On top of a robot's wrist, the gripper's cable and air hose plug in, so that a gripper can be changed quickly. A small upright wall has to hold a signal socket with an M16 thread, moulded on its cable and fed in from behind, and an air union with an M16x1.5 thread. Both take 19 mm hexagons, and the socket suits a wall up to 10 mm. The wall stands on a flat 6 mm bracket with two 4.5 mm holes, 14 mm apart. Cable and hose run 16.8 mm above the bracket, through a P-clip on each side of the wall, and the nearer port lies 17 mm sideways from the nearer hole. The bracket ends 12 mm past that hole, short of both ports. The loop tugs at both plugs as the tool turns, at 6 bar. We make 100 a year.

The wall has to be thick enough to screw down through its own edge. In 10 mm aluminium, an M4 thread in the bottom edge keeps 3 mm of metal on each side, and the socket still fits. No bent foot or weld is needed.

The plate is 76 x 32 mm. The ports are 24 mm apart, which leaves 2 mm between hexagons that measure 22 mm over their corners. The socket passes through a 16.4 mm hole and takes a nut. The union screws into a thread in the plate.

Both feet stand to one side of the ports, as the bracket ends before it reaches them. Under a port only about 8.6 mm of metal is left, too little for threads 12 mm deep. The outline and socket hole are laser-cut, the rest is drilled and tapped, and the plate is anodised.

CAD program (FreeCAD, mm):

```python
"""Tool bulkhead, drawn lying on its back: y is the height above the bracket, z runs through the wall, and the nearer hole is at x = -23."""

import math

import FreeCAD as App
import Part
from FreeCAD import Vector


def turned(profile):
    """A profile of (radius, height) revolved about the z axis."""
    points = [Vector(radius, 0, height) for radius, height in profile]
    face = Part.Face(Part.makePolygon(points + points[:1]))
    return face.revolve(Vector(0, 0, 0), Vector(0, 0, 1), 360)


PITCH = {3: 0.5, 4: 0.7, 5: 0.8, 6: 1.0, 8: 1.25, 10: 1.5, 12: 1.75, 16: 2.0, 20: 2.5, 24: 3.0}
DRILL_POINT = math.tan(math.radians(31))


def tapped(d, depth, pitch=0):
    """The room of a tapped hole, its mouth at the origin and its z axis out of the metal."""
    pitch = pitch or PITCH[d]
    r, floor = d / 2, -depth
    pilot, end = round((d - pitch) * 20) / 40, floor - 3 * pitch
    return turned([(0, 0), (r, 0), (r, floor), (pilot, floor), (pilot, end), (0, end - pilot * DRILL_POINT)])


SOCKET_THREAD = 16
HOSE = 28


def clip_reach(d):
    """From the bundle's axis to a P-clip's screw, and to the face that it lies on."""
    return d / 2 + 9, d / 2 + 2.8


BULKHEAD_SIZE = (76, 32)
BULKHEAD_THICK = 10
BULKHEAD_PORTS, BULKHEAD_FEET = [(across, clip_reach(HOSE)[1]) for across in (-6, 18)], (-37, -23)

bulkhead = Part.makeBox(*BULKHEAD_SIZE, BULKHEAD_THICK, Vector(BULKHEAD_FEET[0] - 6, 0, 0))
corners = [e for e in bulkhead.Edges if e.BoundBox.ZLength > BULKHEAD_THICK / 2]
bulkhead = bulkhead.makeFillet(2, corners)

socket = Part.makeCylinder(SOCKET_THREAD / 2 + 0.2, BULKHEAD_THICK + 2, Vector(*BULKHEAD_PORTS[0], -1))
bulkhead = bulkhead.cut(socket)

# AIR UNION
air_union = tapped(16, BULKHEAD_THICK + 3, 1.5)
air_union.translate(Vector(*BULKHEAD_PORTS[1], BULKHEAD_THICK))
bulkhead = bulkhead.cut(air_union)

# FEET
for across in BULKHEAD_FEET:
    foot = tapped(4, 12)
    foot.Placement = App.Placement(Vector(across, 0, BULKHEAD_THICK / 2), App.Rotation(Vector(1, 0, 0), 90))
    bulkhead = bulkhead.cut(foot)

result = bulkhead
Part.show(result)
```
